- One of a pair of robot gripper fingers that close on a kettle's handle or on a cup. Origin: middle plane between the fingers (X = 0), at the face of the bracket that carries this one (Z = 0).
- Bracket: two M4 screws from below at X 6.5 and 16.5.
- Handle: two Ø6 wires across the finger, centres on X = 0 at Z 17 and 41. Grip 185 N.
- Cup: Ø80, centre at X 0, Z 91, axis across the finger. A rubber lining 1.5 thick and 8 wide is glued between. Grip 140 N. The cup must not slip out forward, but must enter from the front when each finger opens by 24 mm.
- With nothing held, each finger closes 1 mm further; the two must not touch.
- Hot water, coffee, daily wiping.
- 6,000 a year.

Both grips lie in one plane, so the finger is a flat profile, milled from 6061 to 10 mm thick and anodised against coffee. That thickness carries the 8 mm lining and leaves 3 mm of wall beside the M4 threads.

The inner face stands 1.25 mm from the middle plane, so 0.25 mm is left on each side when the jaws close empty. Two round notches, Ø7, are sunk so that a Ø6 wire rests on their floor. They keep the handle from sliding along the finger.

For the cup the stem runs into an arc of radius 41.5 inside and 52 outside. The arc ends 45° beyond the cup's widest point, which holds the cup from the front. Opened, the tips stand 2 × (29.3 + 24) = 107 mm apart, so it enters freely. Where the arc leaves the stem, 140 N on a 40 mm lever gives about 30 MPa; a 15 mm blend eases the corner.

CAD program (CadQuery, mm):

```python
"""Finger. The bracket's face lies at Z = 129 (FINGER_Z) here, so every Z is 129 more than in the brief."""

from math import asin, cos, degrees, radians, sin, sqrt
import cadquery as cq

PITCH = {2.5: 0.45, 3: 0.5, 4: 0.7, 5: 0.8, 6: 1, 8: 1, 16: 1.5}
JAW_GAP = 1.25
FINGER_Z, FINGER_T, FINGER_W, FINGER_SCREWS, FINGER_BLEND = 129, 10, 22, (6.5, 16.5), 15
RING_Z, RING_OUT, RING_IN, RING_TIP, TIP_FILLET = 220, 52, 41.5, 45, 1.5
HANDLE_WIRE, HANDLE_NOTCH, HANDLE_Z, HANDLE_SPAN = 6, 7, 158, 24


def tapped_hole(d, depth):
    """A blind tapped hole up from z = 0, drilled three pitches deeper."""
    core, end = (d - PITCH[d]) / 2, depth + 3 * PITCH[d]
    return (
        cq.Workplane("XZ")
        .polyline([(0, 0), (d / 2, 0), (d / 2, depth), (core, depth), (core, end), (0, end + 0.6 * core)])
        .close()
        .revolve(360, (0, 0), (0, 1))
    )


def ring_point(radius, angle):
    return radius * cos(radians(angle)), RING_Z + radius * sin(radians(angle))


def finger_blank():
    # centre of the blend between the shank and the ring
    blend_x, blend_r = FINGER_W + FINGER_BLEND, RING_OUT + FINGER_BLEND
    blend_drop = sqrt(blend_r ** 2 - blend_x ** 2)
    blend_end = (blend_x * RING_OUT / blend_r, RING_Z - blend_drop * RING_OUT / blend_r)

    # distances of the tip fillets' centres from the ring's centre
    tip_out, tip_in = RING_OUT - TIP_FILLET, RING_IN + TIP_FILLET

    blank = (
        cq.Workplane("XZ", origin=(0, FINGER_T / 2, 0))
        .moveTo(JAW_GAP, FINGER_Z)
        .lineTo(FINGER_W, FINGER_Z)
        .lineTo(FINGER_W, RING_Z - blend_drop)
        .tangentArcPoint(blend_end, relative=False)
        .threePointArc((RING_OUT, RING_Z), ring_point(RING_OUT, RING_TIP - degrees(asin(TIP_FILLET / tip_out))))
        .tangentArcPoint(ring_point(sqrt(tip_out ** 2 - TIP_FILLET ** 2), RING_TIP), relative=False)
        .lineTo(*ring_point(sqrt(tip_in ** 2 - TIP_FILLET ** 2), RING_TIP))
        .tangentArcPoint(ring_point(RING_IN, RING_TIP - degrees(asin(TIP_FILLET / tip_in))), relative=False)
        .threePointArc((RING_IN, RING_Z), (JAW_GAP, RING_Z - sqrt(RING_IN ** 2 - JAW_GAP ** 2)))
        .close()
        .extrude(FINGER_T)
    )
    notches = (
        cq.Workplane("XZ", origin=(0, FINGER_T / 2, 0))
        .center((HANDLE_WIRE - HANDLE_NOTCH) / 2, HANDLE_Z)
        .rarray(1, HANDLE_SPAN, 1, 2)
        .circle(HANDLE_NOTCH / 2)
        .extrude(FINGER_T)
    )
    return blank.cut(notches)


finger = finger_blank().faces("|Y").edges().chamfer(0.5)
for x in FINGER_SCREWS:
    finger = finger.cut(tapped_hole(4, 11).translate((x, 0, FINGER_Z)))

result = finger
```
